- Ties the two side tubes of a thigh support together, so that both sides of a leg exerciser move as one.
- The side tubes are stainless steel, 20 mm thick and parallel, with their axes 236 mm apart. Datum: midway between those axes.
- The child's thigh hangs in slings between the tubes. Its underside sinks up to 36 mm below the datum and must not rest on anything hard.
- With the leg straight, the mattress lies about 100 mm below the datum.
- Load: 100 N sideways on one tube, if the leg rolls over.
- It is seen, touched and wiped with disinfectant.
- One per machine, 300 a year.

A straight cross tube would run through the space where the thigh hangs, so the tie has to dip under it. I bend one stainless tube, 16 x 1.5 mm, through 90 degrees at a radius of 155 mm. That single bend makes nearly the whole piece; only about 5 mm at each end stays straight.

In the middle the tube's axis lies 54 mm below the datum and its top 46 mm. The thigh clears it by nearly 10 mm, and about 38 mm remains to the mattress.

Both ends meet the side tubes at 45 degrees. They are coped to the 20 mm diameter, so they fit closely for welding, and the frame is polished afterwards. A sideways push of 100 N bends the middle by 100 x 54 = 5.4 N m, which is 5,400 / 227 = 24 MPa.

CAD program (CadQuery, mm):

```python
"""Thigh bow. Origin half way between the thigh tubes, to which its ends are coped."""

import math
import cadquery as cq

SIDES = (-1, 1)
TRACK = 118
BIG_TUBE = 20
BOW_WALL = 1.5
BOW_D = 16
BOW_ANGLE = 45
BOW_R = 155


def sin(angle):
    return math.sin(math.radians(angle))


def cos(angle):
    return math.cos(math.radians(angle))


def tan(angle):
    return math.tan(math.radians(angle))


def cope_length(d, host, land=0.8):
    """From the host's axis to the blunted horns of a round piece that is coped to it."""
    return math.sqrt((host / 2) ** 2 - (d / 2 - land) ** 2)


BOW_COPE = cope_length(BOW_D, BIG_TUBE)
BOW_END = (TRACK - BOW_COPE * cos(BOW_ANGLE), -BOW_COPE * sin(BOW_ANGLE))
BEND_CENTRE = BOW_R / cos(BOW_ANGLE) - TRACK * tan(BOW_ANGLE)
BEND_END = (BOW_R * sin(BOW_ANGLE), BEND_CENTRE - BOW_R * cos(BOW_ANGLE))

centre_line = (
    cq.Workplane("YZ")
    .moveTo(-BOW_END[0], BOW_END[1])
    .lineTo(-BEND_END[0], BEND_END[1])
    .threePointArc((0, BEND_CENTRE - BOW_R), BEND_END)
    .lineTo(*BOW_END)
)

route_start = cq.Plane(
    origin=(0, -BOW_END[0], BOW_END[1]),
    xDir=(1, 0, 0),
    normal=(0, cos(BOW_ANGLE), -sin(BOW_ANGLE)),
)

thigh_tubes = (
    cq.Workplane("YZ")
    .pushPoints([(s * TRACK, 0) for s in SIDES])
    .circle(BIG_TUBE / 2)
    .extrude(BOW_D, both=True)
)

bow = (
    cq.Workplane(route_start)
    .circle(BOW_D / 2)
    .circle(BOW_D / 2 - BOW_WALL)
    .sweep(centre_line)
    .cut(thigh_tubes)
)

result = bow
```
